- Anchor point for the cable from a machine's starter to its motor relays: a pull on the cable must end here and not at the terminals.
- Datum: rear edge of the front frame member's flat underside, at the frame's right-hand outer face.
- The cable, 9.5 across, rises vertically 98 in from the datum, with its axis 6 behind the member's edge.
- It is held by a bought P-clip, 10 high, with one M5 screw. The screw is 20 below the datum and 12 further in than the cable. The clip reaches 5 past the screw on one side and 18 on the other, and needs a flat seat under its whole length.
- A frame leg takes up the first 63 from the outer face.
- Pull: take 100 N, in any direction.
- Dry, conductive dust; no edge may cut the cable. Yearly need: 30.

The clip needs a small upright seat below the frame member. A flat tab does that: S235, 5 thick, laser-cut and welded to the underside with its rear face flush with the member's edge. The clip then holds the cable 6 behind that edge, as asked.

The tab is 36 wide because the clip spans 23, and this leaves 6 or more at each end. It hangs down 30, so 5 remain below the clip.

The worst pull is to the front or rear, 20 below the weld: 100 x 20 = 2,000 N mm on a section of 36 x 5, or 13 MPa. The thickness serves the thread more than the strength, as it gives the M5 screw six turns and saves a loose nut under the machine.

The screw hole is 7 off centre, which centres the clip on the tab. The lower corners are rounded to 4 and the piece is tumbled, so the cable meets no sharp edge on the tab. Above the clip it passes the joint and the member's edge with only 1.2 to spare. The tab is therefore welded along its front and ends, not at the rear, and the member's edge is filed round there. A front fillet with a throat of 3 alone takes the 2,000 N mm at 37 MPa.

CAD program (CadQuery, mm):

```python
"""Cable lug.

The origin lies on the rear face, in the middle of the width and level with the screw:
103 in from the brief's datum and 20 below it. X points further in, Y up and Z to the rear.
"""

import cadquery as cq

CHANNEL_T = 5
LUG_W = 36
LUG_H = 30
LUG_DROP = 20
LUG_HOLE = 7


result = (
    cq.Workplane("XY")
    .moveTo(0, LUG_DROP - LUG_H / 2)
    .rect(LUG_W, LUG_H)
    .extrude(-CHANNEL_T)
    .edges("|Z")
    .edges("<Y")
    .fillet(4)
    .pushPoints([(LUG_HOLE, 0)])
    .hole(5)
)
```
